Please design the pin on which a shock absorber's eye turns. A robot has four absorbers with a pin at each end, so 800 a year.

The absorber sits between a chassis wall and a swing arm, two parallel faces 42 mm apart. Its eye is 15 mm wide with a 12 mm bore, and must run midway, centred 21 mm from either face. Pins mount on both faces: the arm offers an M8 thread, the wall a 9 mm hole with access behind it. The opposite face must stay clear.

The eye swings up to 5° on the pin and pulls or pushes with up to 670 N. The place is open to spray and grit.

One pin should suit both faces, so I make it a plain sleeve that an M8 screw clamps. The screw goes into the arm's thread or through the wall to a nut.

It is turned from 303 stainless with an 8.4 mm bore. A 20 mm collar, 13.3 mm long, sets the eye midway. The 11.95 mm journal is 15.4 mm long, 0.4 mm more than the eye, so a washer can be tightened on its end without pinching the eye.

At the journal's root the load has a lever of 7.7 mm: 670 × 7.7 = 5.2 N m, or 41 MPa in the sleeve alone. At the mounting face the moment is 14 N m. The 20 mm foot stays closed against that with about 5 kN of clamping, which an M8 screw gives easily.

The model, in CadQuery:

```python
"""Shock pin."""

import cadquery as cq

TRAY_Y = 150
ARM_Y = 210
ARM_T = 18
SHOCK_EYE = 15
SHOCK_PIN = 12


def seat(d, low, high, lead=0.6):
    return [(d / 2, low), (d / 2, high - lead), (d / 2 - lead, high)]


SHOCK_GAP = ARM_Y - ARM_T - TRAY_Y
SHOCK_PIN_L = (SHOCK_GAP + SHOCK_EYE) / 2 + 0.2


def make_shock_pin():
    collar = SHOCK_PIN_L - SHOCK_EYE - 0.4
    profile = [
        (4.2, 0),
        (9.5, 0),
        *seat(20, 0.5, collar),
        *seat(SHOCK_PIN - 0.05, collar, SHOCK_PIN_L, 0.4),
        (4.2, SHOCK_PIN_L),
    ]
    return cq.Workplane("XZ").polyline(profile).close().revolve(360, (0, 0), (0, 1))


result = make_shock_pin()
```
